In each of a camera gimbal's three motors a 12 mm shaft runs in two 6801 bearings (12 x 21 x 5 mm) that may not have any play, or the zoomed picture shakes. The outer rings are held apart by a sleeve 4.5 mm long with an 18.5 mm bore. This part sits inside that sleeve, on the shaft, and sets the distance between the inner rings, which are 14.9 mm across, when a nut draws them together. The bearings have about 0.07 mm of axial play, differing from pair to pair, and want 0.02 mm of preload beyond it. It turns with the shaft, dry and enclosed. Allow for 120 a year.

Its length is the whole job: 4.5 mm less 0.07 of play and 0.02 of preload gives 4.41 mm. The nut then stops hard against the stack, so the preload does not depend on how tightly someone turns it. As play varies between bearings, each spacer is faced to suit its measured pair, which is easy in aluminium on a lathe. Facing only shortens, though: cut at once to 4.41 mm, a spacer is 0.02 mm too short for a pair with 0.05 mm of play, and doubles its preload. The blanks are therefore turned 4.5 mm long, and faced down only when their pair has been measured. The model below is the blank.

The bore is 12.06 mm, so it slides on the shaft without tilting the rings. Outside it is 14.5 mm, which stays within the inner rings' 14.9 and leaves 2 mm to the outer sleeve. That section, 51 mm², shortens by only about 0.0001 mm for every 100 N of clamping, nothing beside 0.02 mm. Small chamfers take the burr off the outer edges.

The part in FreeCAD (millimetres):

```python
"""Inner spacer."""

import math
import FreeCAD as App
import Part
from FreeCAD import Vector

BEARING, BEARING_PLAY = (12, 21, 5), 0.07  # 6801, and its axial play
BEARING_Z = (-8.5, 1)
SPACER_L, PRELOAD = BEARING_Z[1] - BEARING_Z[0] - BEARING[2], 0.02  # the nut draws the inner rings home on the shorter spacer, which is faced to suit the play of its pair
INNER_SPACER_L = SPACER_L  # the blank: facing takes off the pair's measured play and PRELOAD, which leaves 4.41 at BEARING_PLAY
INNER_SPACER = [(6.03, 0), (7.25, 0, 0.2), (7.25, INNER_SPACER_L, 0.2), (6.03, INNER_SPACER_L)]


def chamfered(profile):
    """A half section's points (radius, z), each third number worked out as a chamfer."""
    points = []
    for before, p, after in zip(profile[-1:] + profile, profile, profile[1:] + profile[:1]):
        if len(p) == 2:
            points.append(p)
        else:
            points += [tuple(round(v + (w - v) * p[2] / math.dist(p[:2], q[:2]), 4) for v, w in zip(p[:2], q)) for q in (before, after)]
    return points


def half_section(profile):
    points = [Vector(r, 0, z) for r, z in chamfered(profile)]
    return Part.Face(Part.makePolygon(points + points[:1]))


profile = INNER_SPACER

piece = half_section(profile).revolve(Vector(0, 0, 0), Vector(0, 0, 1), 360)

result = piece
Part.show(result)
```
